Four of these hold a flat sensor housing above a robot's deck. The gap between the deck's top and the housing's base sheet is 43 mm. At each spot an M5 steel rod rises from the edge of an 8 mm side plate, through the 1.5 mm deck, across the gap and into a threaded post above the base. Tightening that post pulls the stack together with up to 6.4 kN. Housing and payload weigh 7 kg between them. The parts stand in the rain and in plain sight. With 60 robots a year that makes 240.

The rod's pull decides this part, since 7 kg shared by four is only 17 N each. It is a plain tube, squeezed between deck and base: 6061 round bar of 14 mm with a 5.5 mm hole for the rod. Its section is 130 mm², so 6.4 kN gives 49 MPa, far below what the alloy yields at.

The 14 mm diameter also spreads the clamping over the thin base sheet. Below, only the 8 mm plate edge backs the deck, so the load bears on about 82 mm² there: 78 MPa, which the alloy also stands.

Bar is sawn to length, faced at both ends and drilled through; the outside stays as drawn. Facing matters most here, because all four must be 43 mm long with square ends, or the rods would bend the base sheet. There is no thread, shoulder or flat, so it can go in either way up. Black anodising keeps the weather off.

The model, in OpenSCAD:

```openscad
// Housing pillar.

$fn = 96;

POST_L = 43;
PILLAR_D = 14;
TIE_CLEAR_D = 5.5;  // clearance hole for the M5 tie
eps = 0.01;

difference() {
    cylinder(d = PILLAR_D, h = POST_L);
    translate([0, 0, -eps])
        cylinder(d = TIE_CLEAR_D, h = POST_L + 2 * eps);
}
```
